Inside a chiller's left side stands a plate evaporator, and above it runs a narrow arm of the shelf. One part should carry the first and prop the second; 1,500 a year.

Heights are from the top of the steel base, sideways distances from the inner face of the shelf's side flange, and both neighbours share one centreline. The evaporator has two M6 studs pointing outwards at 122 and 242 mm. Its middle is 31.5 mm inboard, and its foam ends 66 mm above the base. The shelf's flange hangs from 324 down to 303 mm. The base is flat from 7 mm inboard. Outboard, the side panel's louvres leave 12 mm.

Allow 25 N for the filled evaporator and, as a worst case, the pump's whole 95 N from the shelf. The evaporator is cold, so moisture may settle nearby.

Both loads end at the base, so one upright strip with a foot takes them. It is 72 mm wide and 1.5 mm thick, laser-cut and bent once. Galvanised sheet stands the damp near the evaporator without paint.

The strip's outer face lies against the shelf's flange, and one rivet joins them. The top stops at 322 mm, just below the flange's bend, so the faces meet flat.

As a column between foot and rivet, 312 mm long, it buckles at about π² × 210,000 × 20.25 / 312² = 430 N, against 95 + 25 = 120 N below the studs. The evaporator hangs 30.75 mm from the strip's middle. Even if one section across a stud hole took all of that, the stress would be 25 × 30.75 / 24.4 = 32 MPa.

The foot turns inwards under the evaporator, where the base is flat, and takes two rivets 44 mm apart. The stud holes are 7 mm, so M6 studs enter easily before the pipes are brazed. The nuts go on from outside, clear of the foam.

CAD program (OpenSCAD, mm):

```openscad
// Evaporator post.
// The origin is on the floor, under the middle of the cabinet's rear; z points up and, from this post, +x points inboard.
// The top of the base is at z = 73, the inner face of the shelf's flange at x = -187.

$fn = 96;

LEFT = [0, -90, 0];
DOWN = [180, 0, 0];
BOTH = [1, -1];
FRAME = 1.5;
PLATE = 2;
PAN = 3;
DECK = 73;
UNDER = DECK - PAN;
FRAME_HALF = 190.5;
INNER = FRAME_HALF - FRAME;
SHELF_Z = 401;
// the evaporator's four ports
WATER_Y = 86;
GAS_Y = 128;
LOW_Z = 162;
HIGH_Z = 348;
POST_X = PLATE - INNER;  // outer face of the evaporator's post
EVAPORATOR_Y = (WATER_Y + GAS_Y) / 2;
EVAPORATOR_Z = (LOW_Z + HIGH_Z) / 2;

// Holes through the sheets that lie under fasteners.
module holes(points, axis, d) {
    for (point = points)
        translate(point) rotate(axis) translate([0, 0, -2])
            cylinder(d = d, h = 9, center = true);
}

// Rectangle with its lower left corner rounded.
module corner(size, r) {
    hull() {
        translate([r, r]) circle(r);
        translate([r, 0]) square([size[0] - r, size[1]]);
        translate([0, r]) square([size[0], size[1] - r]);
    }
}

// Sheet folded into an L, with a middle radius of 1.5 t.
module bent(size, t, span) {
    linear_extrude(span)
        difference() {
            corner(size, 2 * t);
            translate([t, t]) corner(size, t);
        }
}

EVAPORATOR_NUTS = [for (s = BOTH) [POST_X, EVAPORATOR_Y, EVAPORATOR_Z + s * 60]];
POST_RIVETS = [for (s = BOTH) [POST_X + 16, EVAPORATOR_Y + s * 22, UNDER]];
POST_TOP_RIVET = [-INNER, EVAPORATOR_Y, SHELF_Z - 16];

difference() {
    translate([POST_X, EVAPORATOR_Y + 36, DECK]) rotate([90, 0, 0])
        bent([24, SHELF_Z - 6 - DECK], FRAME, 72);
    holes(POST_RIVETS, DOWN, 4.1);
    holes([POST_TOP_RIVET], LEFT, 4.1);
    holes(EVAPORATOR_NUTS, LEFT, 7);
}
```
